- The part swings over two pipe flanges and is pulled down by a hand nut, wedging them onto their seal.
- Positions are from the pipe axis and the level plane through it.
- Flanges: 50.5 mm across, 2.85 mm rims, 20 degree backs, faces 1.55 mm apart when tight.
- Hinge: 6 mm pin in the plane, 32.5 mm out, between two ears of 5.5 mm radius with an 8.6 mm slot. The slot's floor is 6.5 mm from the pin. It must open by 90 degrees or more.
- Bolt: M8, upright, 36 mm out on the other side. It swings in from outside and must stop upright.
- Nut: flat 13 mm foot, bearing 16.5 mm above the plane.
- Loads: 1.9 kN down from the nut, 4 kN up from the flanges, 2.1 kN at the hinge.
- Washed, wiped with ethanol, autoclaved. 20,000 a year.

This jaw is a lever, loaded in the middle by the flanges, so its band needs depth. I make it 17 mm wide and 4.7 mm thick over the groove's root. Investment casting in 304 forms band, tongue and fork together; the hinge hole is drilled to 6.2 mm so that it turns freely.

The groove matches the 20 degree backs. Its flanks leave on tangents near the ends, since a corner there would dig into the flanges while closing.

The tongue is 8.1 mm wide, with 0.5 mm of play between the ears. The fork's root, which I estimate near yield, needs a test.

The fork's slot is 8.6 mm wide and ends in a half round about the bolt. That stops the bolt upright and lets the nut bear on three sides. The flat seat reaches 6.5 mm behind the bolt, just enough for the foot, before a 5 mm fillet rises to the band.

The model, in CadQuery:

```python
"""Upper jaw."""

from math import acos, cos, degrees, hypot, radians, sin, tan
import cadquery as cq

FLANGE_D, RIM, BEVEL = 50.5, 2.85, 20  # tri-clamp 50.5 face (ISO 2852)
FACE_GAP = 1.55  # between the flanges' faces at full hand torque
JAW_R, LIP_R, JAW_W = 31.5, 23, 17
ROOT_R = 26.8  # root of the V groove, clear of the flanges' rims
RUN_OUT = 25  # at this angle from either end the groove's flanks leave on their tangents
CORNER_R, NECK_R, EDGE_R, SLOT_EDGE_R, SEAT_EDGE_R = 1.4, 5, 1, 0.6, 0.3
HINGE_Y, EAR_R = -32.5, 5.5
TONGUE_IN = 26.5  # the tongue passes the rims at this radius
SLOT_W, SIDE_PLAY = 8.6, 0.5  # the fork's slot and the one between the ears; the tongue has this play between them
SHOULDER = 8
FORK_Z, FORK_H, FORK_TIP = 7.5, 9, 45.5
BOLT_Y = 36  # the fork's slot ends round the bolt: it stops it upright, and the nut bears on three sides
RUNNING_HOLE = 6.2
SEAT_Z = FORK_Z + FORK_H
HINGE = cq.Vector(HINGE_Y, 0, 0)
BACK_ANGLE = degrees(acos((JAW_R - EAR_R) / -HINGE_Y))  # lean of the straight back, tangent to band and ear
LIP_ANGLE = degrees(acos((LIP_R + EAR_R) / -HINGE_Y))  # lean of the lip's run-out, tangent to lip and ear


def polar(r, angle):
    return cq.Vector(r * cos(radians(angle)), r * sin(radians(angle)), 0)


BACK = cq.Plane(HINGE, polar(1, 90 - BACK_ANGLE), (0, 0, 1))  # at the hinge, x along the back


def flange_back(r):
    """Height of the flange's conical back over its face, at radius r."""
    return RIM + (FLANGE_D / 2 - r) * tan(radians(BEVEL))


def jaw_outline():
    """The jaw seen along the pipe, arch up: ear, straight back, band, fork and lip. Extruded to the jaw's width."""
    ear_out, ear_in = HINGE + polar(EAR_R, 180 - BACK_ANGLE), HINGE + polar(EAR_R, -LIP_ANGLE)
    back, lip = polar(JAW_R, 180 - BACK_ANGLE), polar(LIP_R, 180 - LIP_ANGLE)
    neck, heel = ((JAW_R**2 - SEAT_Z**2) ** 0.5, SEAT_Z), ((LIP_R**2 - FORK_Z**2) ** 0.5, FORK_Z)
    return (
        cq.Workplane("XY", origin=(0, 0, -JAW_W / 2))
        .moveTo(ear_out.x, ear_out.y)
        .lineTo(back.x, back.y)
        .threePointArc((0, JAW_R), neck)
        .lineTo(FORK_TIP, SEAT_Z)
        .lineTo(FORK_TIP, FORK_Z)
        .lineTo(*heel)
        .threePointArc((0, LIP_R), (lip.x, lip.y))
        .lineTo(ear_in.x, ear_in.y)
        .threePointArc((HINGE_Y - EAR_R, 0), (ear_out.x, ear_out.y))
        .close()
        .extrude(JAW_W)
        .edges("|Z")
        .edges(cq.selectors.NearestToPointSelector((*neck, 0)))
        .fillet(NECK_R)
        .edges("|Z")
        .edges(cq.selectors.NearestToPointSelector((*heel, 0)))
        .fillet(CORNER_R)
        .edges("|Z and >X")
        .fillet(CORNER_R)
    )


def clamp_groove():
    """The V groove. It fits the flanges' backs all round at full hand torque; until then it bears toward its ends,
    where the bolt has least leverage on the band. Its flanks run out on tangents, so that no corner meets a flange."""
    flank = [(r, FACE_GAP / 2 + flange_back(r)) for r in (LIP_R - 1, ROOT_R + 1)]
    section = [(r, -z) for r, z in flank] + flank[::-1]
    end = cq.Plane((0, 0, 0), polar(1, RUN_OUT), polar(1, RUN_OUT - 90))
    arch = cq.Workplane(end).polyline(section).close().revolve(180 - 2 * RUN_OUT, (0, 0, 0), (0, 1, 0))
    run_out = cq.Workplane(end).polyline(section).close().extrude(LIP_R)
    root = cq.Workplane("XY").cylinder(JAW_W, ROOT_R).rotate((0, 0, 0), (0, 0, 1), -90)
    return (
        arch.union(run_out)
        .union(run_out.mirror("YZ"))
        .intersect(root)
        .edges()
        .filter(lambda e: e.geomType() != "LINE" and hypot(e.startPoint().x, e.startPoint().y) > LIP_R)
        .fillet(CORNER_R)
    )


def forked(outline, slot_y, edge_r):
    """A jaw's band: the outline rounded, with the round-ended slot for the bolt."""
    slot = (
        cq.Workplane("XZ")
        .center(FORK_TIP, 0)
        .slot2D(2 * (FORK_TIP - slot_y) + SLOT_W, SLOT_W)
        .extrude(-JAW_R)
    )
    return (
        outline.faces("|Z")
        .edges()
        .fillet(EDGE_R)
        .cut(slot)
        .edges(
            cq.selectors.BoxSelector(
                (slot_y - SLOT_W / 2, 0, -SLOT_W / 2 - 0.1),
                (FORK_TIP + 1, JAW_R, SLOT_W / 2 + 0.1),
            )
        )
        .fillet(edge_r)
    )


def upper_casting():
    tongue_w = SLOT_W - SIDE_PLAY
    cheek_z = (tongue_w + JAW_W) / 2
    cheeks = (
        cq.Workplane(BACK)
        .pushPoints([(0, 0, -cheek_z), (0, 0, cheek_z)])
        .box(2 * SHOULDER, JAW_R, JAW_W)
        .edges(cq.selectors.ParallelDirSelector(BACK.yDir))
        .fillet(EDGE_R)
    )
    rim_clearance = (
        cq.Workplane(BACK)
        .box(2 * SHOULDER, JAW_R, 2 * JAW_W)
        .intersect(cq.Workplane("XY").cylinder(2 * JAW_W, TONGUE_IN))
    )

    def beside_tongue(edge):
        center = edge.Center()
        return BACK.toLocalCoords(center).x < SHOULDER + 0.01 and abs(center.z) > tongue_w / 2 - 0.01

    return (
        forked(jaw_outline(), BOLT_Y, SEAT_EDGE_R)
        .cut(cheeks)
        .edges()
        .filter(beside_tongue)
        .fillet(SLOT_EDGE_R)
        .cut(rim_clearance)
        .cut(clamp_groove())
    )


running_hole = cq.Workplane("XY", origin=(HINGE_Y, 0, 0)).cylinder(2 * JAW_W, RUNNING_HOLE / 2)

result = upper_casting().cut(running_hole)
```
